This is the hinge pin of a ladler's elbow, and it is hollow, because a chain shaft runs through it. It belongs to the ladle arm, a steel tube 90 wide and 40 deep. Datum: the tube's mid-depth, on the hinge axis; z runs forward.

- The tube's end is coped to a round of 85 mm, from z = -20 to 20.
- The main arm brings a lip seal for 50 mm at z = 28 to 36, and two taper bearings, bore 40, at z = 36 to 55 and 63 to 82, with a spacer between them.
- In front comes a 0.3 mm grease ring, then a lock nut M40 x 1.5, 11 high.
- The 20 mm chain shaft runs in two flanged bushes, 26 outside, 17 long, flange 32 x 3. Sprocket hubs of 33 mm end at z = -21 and z = 82.

The arms and chains load the bearings with 4 kN. Hot air rises from the melt. 300 a year.

Turned from S355, since it is welded into the arm and C45 would risk cracks there.

The root is 85 mm across and 52 long. It stands 6 mm out of the tube on each side, which gives room for the fillet welds. Then come 50 mm for the seal, which is also the bearings' shoulder, and 39.985 mm for the cones, so that the front one can be slid when setting. The thread ends 2.7 mm past the nut.

Inside, 22 mm clears the shaft. Both ends are bored to 26 for the bushes, and to 34 so that flanges and sprocket hubs sink in.

At the shoulder, 4 kN in the middle of the bearing pair acts on a lever of 23 mm: 92 N m, or 16 MPa on the 40 / 22 mm section.

The weak place is the thread's relief, 37.7 mm over the 34 mm bore. That is a 1.85 mm wall of 208 mm², so the nut may pull 30 kN at 144 MPa and no more.

CAD program (build123d, mm):

```python
"""Elbow journal. z runs forward, as in the brief, but the tube's mid-depth lies at z = 106 here."""

from build123d import *

LEAD_IN = 1
G6 = 0.015
BOSS = 85
JOURNAL_OUT, JOURNAL_IN = [(BOSS, 80, 132), (50, 132, 142), (40 - G6, 142, 186), (40, 186, 202)], [(34, 80, 88), (26, 88, 108), (22, 108, 165), (26, 165, 185), (34, 185, 202)]
JOURNAL_RELIEF = (37.7, 185, 188)


def contour(steps, side, edge=None):
    """(radius, z) along the steps of an outside (side 1) or a bore (-1), with a lead-in on each outer corner."""
    edge = LEAD_IN if edge is None else edge
    points = []
    for k, (d, start, end) in enumerate(steps):
        for z, way, other in ((start, 1, steps[k - 1] if k else None), (end, -1, steps[k + 1] if k + 1 < len(steps) else None)):
            rise = side * (d - other[0]) / 2 if other else edge * 2
            size = min(edge, rise / 2, (end - start) / 4, d / 8) if rise > 0.15 else 0
            corner = [(d / 2 - side * size, z), (d / 2, z + way * size)][::way] if size else [(d / 2, z)]
            points += [p for p in corner if not points or p != points[-1]]
    return points


def half_section(outside, inside=(), edge=None):
    bore = contour(inside, -1, edge)[::-1] if inside else [(0, outside[-1][2]), (0, outside[0][1])]
    with BuildSketch(Plane.XZ) as section:
        Polygon(*contour(outside, 1, edge), *bore, align=None)
    return section.sketch


def groove(d, start, end):
    revolve(half_section([(d + 30, start, end)], [(d, start, end)], 0), Axis.Z, mode=Mode.SUBTRACT)


with BuildPart() as journal:
    revolve(half_section(JOURNAL_OUT, JOURNAL_IN), Axis.Z)
    groove(*JOURNAL_RELIEF)

result = journal.part
```
